A toy's air pump blows darts out of a revolving drum, and this piece is its barrel and also carries the drum. Positions are from the drum's axis, seen from the front, and from the rear face of the case's front wall. The pump's axis is 15 mm above. Its piston is 15.4 mm across with a greased O-ring of 12.5 x 2 mm, and is drawn 19 mm back against a spring of up to 12.3 N. The air leaves 3 mm to the left and 11.1 mm above, through a rubber sleeve of 5 mm bore. The drum turns on a 3 x 12 mm steel pin; its back is 6.4 mm ahead, and lands round its ports stand out 0.8 mm behind that. A sprung 3 mm plunger acts on it 1.9 mm to the left and 7 mm below. Turning the drum puts about 4 N sideways on the pin. The case is 19.3 mm wide inside, and its front wall has a window 10.8 mm wide, from 6.6 mm to the left to 4.2 mm to the right. 100,000 a year.

Barrel, nozzle, pin and plunger all have to line up with the drum, so one nylon moulding holds them all. Nylon stands the wear of the piston and takes a pressed pin.

The barrel is 19 mm outside and fills the case. A core has to leave its bore, so the bore grows from 15.7 mm at the front to 16.2 at the mouth. The ring is 16.5 mm when free, and is still squeezed by about 0.4 mm at the end of the draw. Pressure is low: 12.3 N on 196 mm² is 0.06 MPa.

The front is a plate 1.6 mm thick and 18.4 wide. It is wider than the case's window, which traps it without screws. Through the window stand a nozzle of 5.2 to 5.3 mm, tight in its sleeve, a 6.8 mm boss that grips the pin on its deepest 2.8 mm, and the plunger's tube. That tube runs on behind the plate, to give the spring its length.

CAD program (FreeCAD, mm):

```python
"""Cylinder. Its front plate carries the nozzle, the drum's pressed pin and the detent's plunger.

Seen from the front, x is to the right, y up and z (h) forward. The drum's axis is at x = 0, y = 248, and the rear face of the case's front wall at z = 34.9."""

import FreeCAD as App
import Part
from FreeCAD import Vector
import math

RIB_DRAFT = 0.6
DRUM_Z = 248
CASE_WALL = 1.5
BORE_Z, BORE_D, CYLINDER_D, CYLINDER_Y = 263, 15.8, 19, (-34.6, -8)
TUBE_CIRCLE = 23
DRUM_BACK = 41.3
FIRING_ANGLE = 105
NOZZLE = (5, 3, 3.6)
PORT_LAND = 0.8
DRUM_PIN, DRUM_PIN_H = (3, 12), 34.2
PLUNGER_D = 3
PLUNGER_R = 7.2
PLUNGER_ANGLE = 255
PLUNGER_FLOOR = 29.9
LAUNCHER_STEP_Z = 236.5


def slope(degrees):
    return math.tan(math.radians(degrees))


def polar(radius, degrees, about=(0, 0)):
    return about[0] + radius * math.cos(math.radians(degrees)), about[1] + radius * math.sin(math.radians(degrees))


def rod(at, d, h0, h1, draft=0):
    """A cylinder along the pull, d across at h0; it narrows toward h1 by the draft."""
    base, direction = Vector(*at, h0), Vector(0, 0, math.copysign(1, h1 - h0))
    if not draft:
        return Part.makeCylinder(d / 2, abs(h1 - h0), base, direction)
    return Part.makeCone(d / 2, d / 2 - abs(h1 - h0) * slope(draft), abs(h1 - h0), base, direction)


def drum_point(r, angle):
    return polar(r, angle, (0, DRUM_Z))


def port_h():
    return DRUM_BACK - PORT_LAND


front, back = -CYLINDER_Y[0], -CYLINDER_Y[1]
axis, nozzle, centre, plunger = (0, BORE_Z), drum_point(TUBE_CIRCLE / 2, FIRING_ANGLE), (0, DRUM_Z), drum_point(PLUNGER_R, PLUNGER_ANGLE)

plate_bottom = LAUNCHER_STEP_Z + CASE_WALL + 0.25
plate = Part.makeBox(18.4, BORE_Z - plate_bottom, 1.6, Vector(-9.2, plate_bottom, front - 1.6))
cylinder = rod(axis, CYLINDER_D, front, back, 0.55).fuse(plate).removeSplitter()

bosses = [
    rod(nozzle, NOZZLE[0] + 0.3, front - 1, front + NOZZLE[2], RIB_DRAFT),
    rod(centre, 6.8, front - 1, DRUM_BACK - 0.4, RIB_DRAFT),
]
bosses += [rod(plunger, PLUNGER_D + 2.3, front - 1, end, RIB_DRAFT) for end in (port_h() - 0.3, PLUNGER_FLOOR - 1.2)]
for boss in bosses:
    cylinder = cylinder.fuse(boss)

# the drum pin's hole: a straight seat, drafted outward from its top
pin_d, seat_top = DRUM_PIN[0] - 0.08, DRUM_PIN_H + 2.8
holes = [
    rod(axis, BORE_D - 0.1, front - 1.6, back - 1, -0.55),
    rod(axis, BORE_D + 0.8, back, back + 1, 20),
    rod(nozzle, NOZZLE[1] - 0.3, front - 3, 50, -RIB_DRAFT),
    rod(centre, pin_d, DRUM_PIN_H, seat_top),
    rod(centre, pin_d, seat_top, DRUM_BACK, -RIB_DRAFT),
    rod(plunger, PLUNGER_D - 0.04, PLUNGER_FLOOR, 50, -RIB_DRAFT),
]
for hole in holes:
    cylinder = cylinder.cut(hole)

result = cylinder.removeSplitter()
Part.show(result)
```
